A small scissor lift raises the footplate of a child's wheelchair. At the top of each arm pair a shaft runs across, ties the two arms together and carries the plate. There are two such shafts a chair, so 300 a year, and one design should serve both places.

Measure from the middle of the lift, outward to each side. One arm pair lies at 47.5 to 55.5 mm, the other at 56.5 to 64.5 mm. The plate rests on bronze sleeves at 65 to 75 mm. Arms and sleeves have 11.96 mm bores and must not turn or wander on the shaft. A bellows folds in to 93 mm.

The plate is loaded with 900 N. If the child stands on one side, a single sleeve may take it all. It's dry inside, with some dust.

The worst case is 900 N on one sleeve with the inner arm pair: from the sleeve's middle at 70 mm to the arm's at 51.5 mm is 18.5 mm, so 16.7 N m. A 12 mm shaft has 170 mm³ of section modulus, which gives 98 MPa. C45 takes that easily.

Left at a full 12.00 mm, the shaft has 0.04 mm of interference in every bore. That holds arms and sleeves without clips or welds, and the two arms rise together when the load is off centre.

It is 150 mm long, so its ends finish flush with the sleeves and stay 18 mm clear of the bellows. There are no shoulders, because the arm pairs sit at different places and a plain shaft suits both. Each end has a slim lead, 1 mm long and 0.6 mm deep, to start the press fit. Turned and blackened.

The part in CadQuery (millimetres):

```python
"""Cross shaft."""

import cadquery as cq

PIN_D = 12
TRACK_Y = 65
TRACK_T = 10

r, half = PIN_D / 2, TRACK_Y + TRACK_T

# half section (radius, z), revolved about z
result = (
    cq.Workplane("XZ")
    .polyline([(0, -half), (r - 0.6, -half), (r, -half + 1), (r, half - 1), (r - 0.6, half), (0, half)])
    .close()
    .revolve(360, (0, 0, 0), (0, 1, 0))
)
```
